As a carrier slides onto a pipetting robot's deck, a reader beside the track takes its type from this label on the leading end. It sticks to black anodised aluminium in a flat bed 13.5 mm wide, 37 mm tall and 0.2 mm deep, open at the top and rear edges, and neighbouring carriers pass only 0.5 mm from that side. A thousand are needed a year, and each must stay readable through years of wiping with water or 70% ethanol at 15 to 35 °C.

White polyester film gives the printed bars contrast against the black rail and stands up to water and ethanol, where paper would swell. The film is 0.1 mm thick, so in a 0.2 mm bed its face lies 0.1 mm below the rail's side and a passing carrier does not scrape it.

The label is an upright strip of 9.5 x 33 mm. That leaves 4 mm across and 4 mm in height within the bed, enough to place it by hand without lapping over an edge, where wiping would start to peel it. The corners have a 0.5 mm radius because a sharp corner lifts first. A steel-rule die cuts the outline from printed adhesive film.

The model, in CadQuery:

```python
"""Barcode label."""

import cadquery as cq

LABEL_T, LABEL_R = 0.1, 0.5
CODE_LABEL = (9.5, 33)

result = (
    cq.Workplane("XY")
    .rect(*CODE_LABEL)
    .extrude(LABEL_T)
    .edges("|Z")
    .fillet(LABEL_R)
)
```
